Each drive wheel of a small toy turns on its own short axle, which also carries the last gear. Design that axle; we use 400,000 a year.

Datum: the outer face of the chassis' outer wall, measured inward.
- Outer wall: 0 to 1.4 mm, ABS, with a hole of 1.88.
- Inner wall: 4.8 to 6.0, with a hole of 1.08 right through.
- Gear: plastic, 1.5 wide, bore 0.99. It must turn with the axle, and sit 0.1 clear of the outer wall's inner face.
- Wheel hub: plastic, 3.3 long, bore 0.99, outside the wall and 0.1 clear of it.

The gear is already between the walls when the axle comes in from outside, with the hub on it. A child leaning on the toy puts 25 N on the tyre, whose middle is 1.9 mm outside the datum. The wheel turns at up to about 720 rpm, in grease.

The pressed gear and hub need stops, or the end play would depend on the worker's hand. So the axle has a collar, 1.8 mm across and 1.6 long. It runs in the 1.88 hole, and gear and hub are pressed up to its ends, which leaves 0.1 on each side of the 1.4 wall.

The rest is 1.0 mm thick, and the whole is 9.4 long: from the inner wall's far face to the hub's outer end. Both ends are chamfered, and the seats under gear and hub are knurled to carry the torque.

The inner seat takes 25 x 2.6 / 4.7 = 13.8 N. Where the thin end meets the collar that makes 54 N mm, or 550 MPa. Annealed steel would bend, and so might C45 in its standard temper, which is only sure of 490 MPa. So it is C45, hardened and tempered to 35 to 40 HRC, which yields at about 900 MPa or more.

At this number it is headed from 1.2 mm wire: each end is extruded down, which takes 31% off its section, and the collar is upset in two blows from 3.6 mm of the wire, three times its thickness. Wire of 1.8 would have to lose 69% at each end, too much for C45 in one stroke. Turning would waste most of the metal.

The model, in build123d:

```python
"""Half axle. z = 0 is its inner end and +z points out to the wheel; the outer wall's outer face lies at z = 6.
The walls' and gear's y values count from the toy's middle. The knurls under gear and hub aren't drawn."""

from build123d import *

TYRE_W = 3
TRACK = 28
AXLE_D = 1
AXLE_L = 9.4
JOURNAL_D = 1.8  # a collar on the half-axle: it runs in the outer wall, and gear and hub are pressed up to its ends
AXLE_CHAMFER = 0.15
OUTER_WALL = (10.7, 12.1)
END_PLAY = 0.1
AXLE_GEAR_W = 1.5
BOTTOM = (Align.CENTER, Align.CENTER, Align.MIN)
AXLE_Y = (TRACK + TYRE_W) / 2 - AXLE_L  # inner end of a half-axle
AXLE_GEAR_Y = OUTER_WALL[0] - END_PLAY - AXLE_GEAR_W
HUB_Y = OUTER_WALL[1] + END_PLAY
JOURNAL = (AXLE_GEAR_Y + AXLE_GEAR_W - AXLE_Y, HUB_Y - AXLE_Y)  # from that end

with BuildPart() as axle:
    Cylinder(AXLE_D / 2, AXLE_L, align=BOTTOM)
    chamfer(axle.edges().filter_by(GeomType.CIRCLE), AXLE_CHAMFER)
    with Locations((0, 0, JOURNAL[0])):
        Cylinder(JOURNAL_D / 2, JOURNAL[1] - JOURNAL[0], align=BOTTOM)

result = axle.part
```
